- Pressed to the right, it frees a comb from its latch; the same hand then raises or lowers the comb by it.
- Datum: the vertical pivot, a 6 mm pin; x to the right, y away from the operator, z 0 at the middle of a fork's gap, 23.2 mm high.
- Knob: a 32 mm ball with M6 thread at y -136, on the left side.
- Latch tooth: a separate plate, 12 mm wide and 3 thick, with an 18 mm tail and two M3 screws, 10 long, at x -20, y 7 and 15. It enters a notch 5 mm deep at x -26, y 22 to 27, z -9.
- Return spring: 11 mm across, on a seat at x 1, y -18; it gives 64 N at 22 mm length. The seat is sunk in a post, which reaches from y -26 to -10 with its face at x -2 and ends the swing at 14 degrees.
- A fixed rib with its face at y -1, x -36.5 to -31.5, must stop the lever just past its latched place.
- Force at the knob up to 25 N.
- 20 a year.

The knob and the notch lie left of the pivot, so the lever is a straight bar with a lug that reaches back to the pin. It is milled from 6061: 12 mm thick, 21 high and 166.5 long, rounded at the knob's end. With 25 N at the knob, the plain bar is stressed by only about 5 MPa.

The 21 mm height leaves room in the fork for the flanges of two bushes, which sit in an 8 mm bore and keep the long lever from rocking.

Near the pivot the bar thickens to 18 mm. This heel holds the spring in a 12 mm pocket and meets the post after 14 degrees. By then the tooth has drawn back at least 6 mm from a notch of 5 mm.

The tooth lies in a 3 mm recess underneath. A toe on the left stops against the rib with 0.3 mm to spare, half a degree past the latched place. The knob's screw head is sunk in the back.

The part in OpenSCAD (millimetres):

```openscad
// Lever.

$fn = 96;
eps = 0.01;

THREAD_PITCH = 0.5;  // M3
TAP_DRILL = 2.5;  // M3
CLEARANCE_DRILL = 6.6;  // M6
COUNTERBORE = 11;  // M6
HEAD_H = 6;  // M6 cap screw
HEAD_UNDER = 0.2;  // of a sunk head, below the face
CORNER_R = 3.5;  // of milled inside corners
LEVER_X = [755, 767];
LEVER_Y = [-254.5, -88];
LEVER_Z = 224.5;
LEVER_H = 21;
LEVER_END_R = 10;
LEVER_UNDER_Z = LEVER_Z - LEVER_H / 2;
PIVOT_X = 781;
PIVOT_Y = -108;
LUG_R = 7;
HEEL_X = 773;
BUSH_D = 8;
FORK_Y = PIVOT_Y - LUG_R;
FORK_WEB_X = 744.5;
TOE_X = 746.5;
TOE_GAP = 0.3;
RIB_Y = [-109, -105];
HEEL_Y = [-145, -139];
TOOTH_T = 3;
TOOTH_TAIL_Y = -106;
TOOTH_SCREW_Y = [-93, -101];
TOOTH_ROOM = 2;
TOOTH_SCREW_D = 3;
TOOTH_SCREW_L = 10;
COIL_D = 11;
COIL_X = [760, 782];
COIL_Y = -126;
COIL_POCKET_D = COIL_D + 1;

front = LEVER_X[0];
back = LEVER_X[1];
outer = LEVER_Y[0];
inner = LEVER_Y[1];

// The thread runs a pitch and a half past the screw's tip, to the next half millimetre.
thread_depth = ceil(2 * (TOOTH_SCREW_L - TOOTH_T + 1.5 * THREAD_PITCH)) / 2;

module rectangle(us, vs) {
    translate([us[0], vs[0]])
        square([us[1] - us[0], vs[1] - vs[0]]);
}

// A hole along x, between two x positions
module drill_x(xs, y, d) {
    translate([xs[0], y, LEVER_Z])
        rotate([0, 90, 0])
            cylinder(d = d, h = xs[1] - xs[0]);
}

module outline() {
    offset(r = -CORNER_R) offset(delta = CORNER_R) {
        polygon([
            [PIVOT_X, PIVOT_Y + LUG_R],
            [back, PIVOT_Y + LUG_R],
            [back, inner],
            [front, inner],
            [front, outer - eps],
            [back, outer - eps],
            [back, HEEL_Y[0]],
            [HEEL_X, HEEL_Y[1]],
            [HEEL_X, FORK_Y],
            [PIVOT_X, FORK_Y]
        ]);
        translate([PIVOT_X, PIVOT_Y])
            circle(LUG_R);
        rectangle([TOE_X, back], [FORK_Y, RIB_Y[0] - TOE_GAP]);
    }
}

// Seen along x, with the outer end rounded
module side_profile() {
    hull() {
        for (side = [-1, 1])
            translate([outer + LEVER_END_R, LEVER_Z + side * (LEVER_H / 2 - LEVER_END_R)])
                circle(LEVER_END_R);
        rectangle([inner, inner + 1], [LEVER_UNDER_Z, LEVER_UNDER_Z + LEVER_H]);
    }
}

module body() {
    intersection() {
        translate([0, 0, LEVER_UNDER_Z - 1])
            linear_extrude(LEVER_H + 2)
                outline();
        translate([TOE_X - 1, 0, 0])
            rotate([90, 0, 90])
                linear_extrude(PIVOT_X + LUG_R - TOE_X + 2)
                    side_profile();
    }
}

module tooth_seat() {
    translate([0, 0, LEVER_UNDER_Z - eps])
        linear_extrude(TOOTH_T + eps)
            offset(r = CORNER_R) offset(delta = -CORNER_R)
                rectangle([FORK_WEB_X, back + TOOTH_ROOM], [TOOTH_TAIL_Y - TOOTH_ROOM, 0]);
}

module knob_screw_hole() {
    y = outer + LEVER_H / 2;
    drill_x([front - eps, back + eps], y, CLEARANCE_DRILL);
    drill_x([back - HEAD_H - HEAD_UNDER, back + eps], y, COUNTERBORE);
}

module tapped_holes() {
    for (y = TOOTH_SCREW_Y)
        translate([(front + back) / 2, y, LEVER_UNDER_Z + TOOTH_T - eps]) {
            cylinder(d = TOOTH_SCREW_D, h = thread_depth + eps);
            cylinder(d = TAP_DRILL, h = thread_depth + 2 * THREAD_PITCH + eps);
        }
}

// The pivot is the origin
translate([-PIVOT_X, -PIVOT_Y, -LEVER_Z])
    difference() {
        body();
        tooth_seat();
        translate([PIVOT_X, PIVOT_Y, LEVER_UNDER_Z - 1])
            cylinder(d = BUSH_D, h = LEVER_H + 2);
        drill_x(COIL_X, COIL_Y, COIL_POCKET_D);
        knob_screw_hole();
        tapped_holes();
    }
```
